When a lawn robot docks, a flat prong slides into its nose and this part takes the charging current from it.

- Datum: the vertical face the part is screwed to, and a level line 0.35 mm below the upper edge of the window ahead. Distances run forward and down from these.
- Fixing: one 2.9 screw, 19.2 mm down, on a 6.5 mm boss, together with an M3 ring terminal.
- Window: in a wall 8 to 10.5 mm ahead, 14.6 wide, from 0.35 above the line to 13.3 below.
- Ceiling: about 1 mm above the line, from that wall to 32 mm ahead.
- Prong: 6 mm thick, upper face 10.2 mm down; it arrives level from the front and stops 19 mm ahead of the face.
- The prong may arrive up to 4 mm high and must still be led in, not stubbed.
- 1.5 A at 29.4 V, several times a day, in rain and grass juice.
- Two in each machine: 60,000 a year.

It has to be spring, conductor and ramp at once, so it is one strip of spring-hard phosphor bronze, 14 × 0.5 mm, stamped and bent in a progressive die. Nickel plating keeps the contact face from corroding.

From its screwed foot the strip turns forward through the window, runs level for 11.5 mm, slopes down at 42° and up again at 42°. The low point lies about 11.9 mm down, so the prong lifts it by 1.7 mm. The upturned end starts only 5 mm down, which catches a prong that arrives high.

When lifted, the strip soon meets the window's upper edge, and the 14 mm beyond it do the springing. By estimate they press with 8 N. That gives 8 × 14 = 112 N mm on a section modulus of 14 × 0.5² / 6 = 0.58 mm³, or about 190 MPa, far below the yield of spring-hard bronze. A prong that met the strip 4 mm high would be caught, but would have to lift the low point by 5.7 mm. The strip swings about the window's edge, so its tip would rise by about 5.7 × 22.3 / 14.1 = 9 mm, and it has only about 6 mm to the ceiling. Alone, the strip would miss this need by 3 mm: it would jam against the ceiling and bend for good. The nose's designer is therefore asked for a sloping guide ahead of each strip, 14 mm wide, whose underside falls from 5.2 mm down at 40 mm ahead of the face to 9.2 mm down at 34.5 mm ahead. A high prong meets this guide first, and the floating nose rides up on it by as much as 3 mm, so that the prong meets the strip at most 1 mm high. That lifts the low point by 2.7 mm and the tip by about 4.3 mm, with an estimated 17 N and 17 × 14 / 0.58 = 410 MPa, still below yield. The strip meets the need only together with this guide. The nose does not have it yet, and until it does, the need is missed. The guide, force and wear are still to be tested. All bends have a 1.5 mm inner radius.

The part in CadQuery (millimetres):

```python
"""Charge contact. Its foot lies on z = 0, the face that it is screwed to; x runs down from the level line, and -z runs forward."""

import math
import cadquery as cq

SMALL = (2.9, 2.3, 3.4, 6.5)
CONTACT = (0.5, 14, 24.5, 1.5)
CONTACT_EYE = 19.2
CONTACT_LEG, CONTACT_RAMP = (11.5, 18, 11), 42  # lengths and slope: level, down to the prong, and up again to lead it in


def polar(r, angle):
    return r * math.cos(math.radians(angle)), r * math.sin(math.radians(angle))


def contact_line():
    """The middle of the contact's strip as (x, z), from its heel to its tip."""
    t, _, foot, _ = CONTACT
    points = [cq.Vector(foot, t / 2), cq.Vector(t / 2, t / 2)]
    for length, slope in zip(CONTACT_LEG, (0, CONTACT_RAMP, -CONTACT_RAMP)):
        points.append(points[-1] + cq.Vector(*polar(length, slope - 90)))
    return [(p.x, p.y) for p in points]


def rounded_path(points, radius):
    """A line through points (x, z), with its corners rounded."""
    path = cq.Workplane("XZ").moveTo(*points[0])
    for before, corner, after in zip(points, points[1:], points[2:]):
        corner = cq.Vector(*corner)
        back = (cq.Vector(*before) - corner).normalized()
        ahead = (cq.Vector(*after) - corner).normalized()
        setback = radius / math.tan(back.getAngle(ahead) / 2)
        start, end = corner + back * setback, corner + ahead * setback
        path = path.lineTo(start.x, start.y).tangentArcPoint((end.x, end.y), relative=False)
    return path.lineTo(*points[-1])


t, wide, foot, radius = CONTACT
path = rounded_path(contact_line(), radius + t / 2)
contact = cq.Workplane("ZY", origin=(foot, 0, t / 2)).rect(t, wide).sweep(path)
eye = cq.Workplane("XY").center(CONTACT_EYE, 0).circle(SMALL[2] / 2).extrude(t)

result = contact.cut(eye)
```
